- End stop for both ends of a lifting cap's 60 mm travel. It sits on the foot of a guide post; 1600 a year.
- Datum: the deck's top, z 0, on which it stands when the cap is down.
- Post: foot at z 4, with a 12 mm bore 40 mm deep. An M6 screw comes down through it and ends at z 27.
- At the top of travel it meets a fixed steel bridge, underside z 64, round a 23 mm hole.
- If the end switches fail, the lift pushes up with 8.6 kN, shared by two stops.
- No tool reaches it while the screw is tightened. A 4 mm floor plate lies on the deck round it and may be cut to any shape.
- It is put in from the side, under the bridge, before the post comes down.

The heights settle the head: 64 − 60 = 4 mm thick. It has to be wider than the bridge's 23 mm hole and must not turn, so hexagon bar of 27 mm across flats gives both. A matching opening in the floor plate holds it while the screw is tightened.

The stem is turned to 11.8 mm for the 12 mm bore and is 35 mm long. Its M6 thread starts at z 39, so the screw engages 12 mm. At 39 mm overall the stop passes under the bridge with room to lift it into place.

Hitting the bridge bends the head about the stem: 4.3 kN × 6.6 mm / (π × 11.8 mm) is 765 N mm per mm, or 287 MPa in 4 mm. That is why it is C45 and not mild steel. The margin is small, and if one stop caught the whole force its head would yield. The end switches normally prevent contact. Zinc plating protects it.

The part in CadQuery (millimetres):

```python
"""Post stop. A screw draws it into the post's foot. Its head stands on the deck when the beam is down, and meets the bridge when it is up."""

import math
import cadquery as cq

DECK_Z = 322
LIFT = 60
STOP_FLATS = 27
STOP_STEM_D = 12
STOP_STEM_L = 35
BRIDGE_Z = 386
SLOT_PLAY = 0.2
PITCH = {3: 0.5, 4: 0.7, 5: 0.8, 6: 1, 8: 1.25, 10: 1.5, 12: 1.75, 20: 1.5}  # M20 is the fine thread of EN 60423
LEAD_IN = 0.5


def tan(degrees):
    return math.tan(math.radians(degrees))


def turn(profile):
    """Revolves corners (radius, z) about Z."""
    return cq.Workplane("XZ").polyline(profile).close().revolve(360, (0, 0), (0, 1))


def blind_tapped(thread, depth, z):
    """Threads of that depth into a face, with the tap drill's run-out and point."""
    core, drilled = (thread - PITCH[thread]) / 2, depth + 1.6 * PITCH[thread]
    return turn([
        (0, z),
        (thread / 2, z),
        (thread / 2, z - depth),
        (core, z - depth),
        (core, z - drilled),
        (0, z - drilled - core * tan(31)),
    ])


STOP_HEAD_T = BRIDGE_Z - LIFT - DECK_Z

r, flat = (STOP_STEM_D - SLOT_PLAY) / 2, STOP_FLATS / 2
top = STOP_HEAD_T + STOP_STEM_L
stop = (
    cq.Workplane("XY")
    .polygon(6, STOP_FLATS / math.cos(math.radians(30)))
    .extrude(top)
    .intersect(turn([(0, 0), (flat - LEAD_IN, 0), (flat + 2.5, 1.5), (flat + 2.5, STOP_HEAD_T), (r, STOP_HEAD_T), (r, top - 3), (r - 1.5, top), (0, top)]))
    .cut(blind_tapped(6, 15, top))
)

result = stop
```
